Heights are from the output flange's outer face.

- Job: leads wires along a robot joint's axis, and carries the output's rotation back to an encoder ring.
- Output flange: aluminium, bore 20 mm, 5 mm deep. The tube must stay fast in it up to 75 °C without other fixing.
- Motor shaft: turns round the tube at up to 3,030 rpm, bore 29 mm.
- Steady bearing: bore 20 mm, from 109.4 to 113.4 mm. It must be free to find its place along the tube.
- Encoder ring: bore 20 mm, stands on that bearing, top at 121 mm. Its M2 cone-point screw, at 118.8 mm, must find the same angle after every repair.
- Both mouths take a nylon edge bush made for an 18 mm bore.
- The bearing and ring slide off the far end for service.

Two seats on one axis and a long plain middle suit drawn steel tube, turned and then ground at both ends. The bushes fix the bore at 18 mm. The middle is 22 mm outside, which leaves 3.5 mm all round to the spinning shaft.

The nose is 20.05 mm, a press fit of 0.05 mm in the flange. Aluminium grows more than steel: 11.5 × 10⁻⁶ × 55 K × 20 mm takes away 0.013 mm at 75 °C, so the fit stays tight. The step to 22 mm stops the tube at 5 mm depth.

The far seat is 19.98 mm, so bearing and ring slide off. Its shoulder lies at 108.4 mm, 1 mm short of the bearing, which therefore isn't forced against it. The tube ends at 121.2 mm. A notch 1.5 mm wide and 4.2 mm deep in that end takes the screw's cone, and sets the angle at whatever height the ring stands.

CAD program (build123d, mm):

```python
"""Large cable tube."""

from math import radians, tan
from types import SimpleNamespace as Sizes
from build123d import *

SHOULDER_OFFSET = 135.85
WRIST_PITCH = 94.65
SLIP = 0.02
LEAD = 0.4  # lead-in chamfer
PITCH = {2: 0.4, 2.5: 0.45, 3: 0.5, 4: 0.7, 6: 1, 8: 1.25}
LIP_WALL = 1.5
KEYHOLE_PLATE = 7
LARGE = Sizes(
    name="Large", radius=58, port=63, port_height=SHOULDER_OFFSET - 63, wall=2.5,
    rim=35.5, crown=67, crown_tilt=5, crown_radius=900, lid_edge=8, lid_wall=2.2,
    post_circle=50, post_angles=(45, 135, 225, 315), lid_posts=(12, 6, 6, 12),
    screw=4, seam_circle=50.5, seam_screw=16, spanner=7, keyhole=8.4, boss=7, boss_neck=2, channel=11,
    gear_size=25, gear=110, gear_circle=51, gear_screws=12, gear_screw=30,
    ring=90, ring_pilot=67, ring_circle=38.5, ring_screws=16, ring_screw=20, flange_seal=(68, 1), brim_seal=(90, 1.5),
    race_from=18, brim_from=38.7, web_from=42, race=86.5, roller=4, cup=61.2, ball=6.5,
    cam_hub=38, seal=48, nose=33, press=0.04, shaft_bore=29, bearing=(35, 47, 7), bearing_name="6807", hub=54,
    web_to=46, stator=85, air_gap=53, stack=20, end_turns=5.5, slots=18, poles=16, rotor_seat=38,
    plate_screws=(15, 105, 195, 285), clip=1.5, groove=33, spacer=45, pin_circle=45.5, pin_angle=160, disc=48, lines=400,
    star_hub=42, star_root=16, star_fillet=20, tube_press=0.05,
    tube=(18, 22), tube_bearing=(20, 27, 4), tube_bearing_name="F6704", board=53, carrier=26, frame=30, meander=-40, span=65,
    waves=4, brake_force=700, brake_strip=0.5, bearing_force=80, pad=(44, 14), pad_at=(0, -33), lobe=(52, 42), notch=47,
    plugs=((37, 9), (37, -9), (45, 15), (39, -20)), motor_plug=(0, 35.5), brake_plug=(-43, -4), encoder_plug=(-36, -13),
    grams=dict(flexspline=140, outer=495, inner=390, ring=235, cam=115, stator=520, rotor=150, bearing=15),
    rated=108, peak=150, motor_rated=1.6, motor_peak=2.3, fuse=5, motor_wire="AWG16 PTFE",
)
SMALL = Sizes(
    name="Small", radius=38, port=42, port_height=WRIST_PITCH - 42, wall=2.2,
    rim=24, crown=57, crown_tilt=1, crown_radius=500, lid_edge=10, lid_wall=2,
    post_circle=29.5, post_angles=(60, 180, 300), lid_posts=(6, 6, 6),
    screw=3, seam_circle=32, seam_screw=12, spanner=5.5, keyhole=6.6, boss=6.5, boss_neck=6.5, channel=9,
    gear_size=14, gear=70, gear_circle=32, gear_screws=8, gear_screw=22,
    ring=54, ring_pilot=37, ring_circle=22, ring_screws=8, ring_screw=16, flange_seal=(38, 0.6), brim_seal=(54, 1.5),
    race_from=15, brim_from=29, web_from=31.5, race=51.5, roller=2.8, cup=34.8, ball=4,
    cam_hub=20, seal=26, nose=16, press=0.03, shaft_bore=14, bearing=(17, 26, 5), bearing_name="6803", hub=32,
    web_to=35, stator=50, air_gap=30, stack=10, end_turns=3.5, slots=12, poles=10, rotor_seat=19,
    plate_screws=(22.5, 112.5, 247.5, 337.5), clip=1, groove=16.2, spacer=24, pin_circle=22, pin_angle=150, disc=27, lines=204,
    star_hub=24, star_root=4, star_fillet=3, tube_press=0.04,
    tube=(9, 13), tube_bearing=(12, 18, 4), tube_bearing_name="F6701", board=33.5, carrier=15, frame=19, meander=0, span=100,
    waves=3, brake_force=160, brake_strip=0.3, bearing_force=30, pad=(24, 9), pad_at=(-3, -21), lobe=(36, 27), notch=28.5,
    plugs=((24.5, 5.5), (24, -3), (24, 14), (22.5, -11.5)), motor_plug=(0, 23.2), brake_plug=(-11, 25), encoder_plug=(-26, -11),
    grams=dict(flexspline=45, outer=165, inner=100, ring=70, cam=30, stator=95, rotor=30, bearing=4),
    rated=11, peak=28, motor_rated=0.18, motor_peak=0.45, fuse=3.5, motor_wire="AWG24 PTFE",
)
MOTOR_CONSTANT = 0.16
RIM_SLOPE = 24
RING_FROM = 8
PILOT = 1
SHAFT_SEAL = 4
TUBE_SEAT = RING_FROM + PILOT - SHAFT_SEAL
SPIGOT = 1.5
SHOULDER = 1.5
BEARING_ROOM = 1.2
TUBE_FLOAT = 1
PLATE_SCREW = 12
SHEET = 1
STAR_ABOVE = 3
SPRING_ROOM = 2.3
SETTING_SHIM = 0.5
DISC_RIM = 2.5  # from the middle of the code track, which has 75 lines an inch, to the disc's edge
BOARD = 1.6
CARRIER = 3
FLEXURE = 0.6
BOARD_POST, CARRIER_POST, FLEXURE_POST = 15, 6, 8
BEARING_FLANGE = 0.8
SET_SCREW_ANGLE = 110
ZERO_NOTCH, ZERO_NOTCH_DEPTH = 1.5, 4.2
for j in (LARGE, SMALL):
    j.recess = j.radius - LIP_WALL
    j.rim_plane = Plane(Pos(0, 0, j.port_height + j.rim) * Rot(0, -RIM_SLOPE, 0))
    j.rim_top = j.port_height + j.rim + j.radius * tan(radians(RIM_SLOPE))
    j.port_plane = Plane((j.port, 0, j.port_height), x_dir=(0, 0, 1), z_dir=(1, 0, 0))
    j.gear_angles = [(k + 0.5) * 360 / j.gear_screws for k in range(j.gear_screws)]
    j.ring_angles = [k * 360 / j.ring_screws for k in range(j.ring_screws)]
    j.gear_thread = j.race_from + j.gear_screw - j.web_from + 2 * PITCH[j.screw]
    j.seam_thread = j.seam_screw - KEYHOLE_PLATE - 0.5 + 2 * PITCH[j.screw]
    j.ring_seat = j.screw + 0.2
    j.amps = round(j.motor_peak / MOTOR_CONSTANT, 1)
    j.bearing_seat, j.tube_bearing_seat = j.bearing[1] + SLIP, j.tube_bearing[1] + SLIP
    j.stack_from = j.web_to + 1 + j.end_turns
    j.stack_to = j.stack_from + j.stack
    j.deck = j.stack_to + j.end_turns + 0.5 + SPIGOT
    j.deck_radius = j.radius - j.wall - 0.5
    j.plate_from = j.deck - SPIGOT
    j.plate_to = j.plate_from + j.bearing[2] + SHOULDER
    j.front_bearing, j.rear_bearing = j.web_to - j.bearing[2], j.plate_from - BEARING_ROOM
    j.plate_thread = PLATE_SCREW - (j.plate_to - j.deck) + 2 * PITCH[3]
    j.nose_to = j.race_from + 4
    j.star = j.plate_to + STAR_ABOVE
    j.clips = (j.star - SHEET - j.clip, j.star + 2 * SHEET + SPRING_ROOM + SETTING_SHIM)
    j.track = j.disc / 2 - DISC_RIM
    j.board_from = j.plate_to + BOARD_POST
    j.carrier_from = j.board_from + BOARD + CARRIER_POST
    j.carrier_to = j.carrier_from + CARRIER
    j.steady = j.carrier_to + BEARING_FLANGE - j.tube_bearing[2]
    j.flexure_from = j.carrier_to + FLEXURE_POST
    j.tube_to = j.flexure_from + FLEXURE


def C(size):
    return chamfer, size


def around(radius, angles, z=0):
    return [Rot(0, 0, a) * Pos(radius, 0, z) for a in angles]


SUNK = (Align.CENTER, Align.CENTER, Align.MAX)


def section(*corners):
    """Half section of a round piece. A corner is (radius, z), with C(chamfer) as an optional third."""
    with BuildSketch(Plane.XZ) as half:
        Polygon(*[corner[:2] for corner in corners], align=None)
        for r, z, (treat, size) in (corner for corner in corners if len(corner) == 3):
            treat(half.vertices().sort_by_distance((r, z, 0))[0], size)
    return half.sketch


def cable_tube_section(j, stock=0):
    (bore, outside), shoulder = (d / 2 for d in j.tube), j.steady - TUBE_FLOAT
    nose, seat = ((j.tube_bearing[0] + fit) / 2 + stock for fit in (j.tube_press, -SLIP))
    return section((bore, 0, C(LEAD)), (nose, 0, C(0.3)), (nose, TUBE_SEAT), (outside, TUBE_SEAT),
                   (outside, shoulder), (seat, shoulder), (seat, j.tube_to, C(0.3)), (bore, j.tube_to, C(LEAD)))


j = LARGE

with BuildPart() as part:
    revolve(cable_tube_section(j))
    with Locations(*around(j.tube[0] / 2, [SET_SCREW_ANGLE], j.tube_to)):
        Box(j.tube[0], ZERO_NOTCH, ZERO_NOTCH_DEPTH, align=SUNK, mode=Mode.SUBTRACT)

result = part.part
```
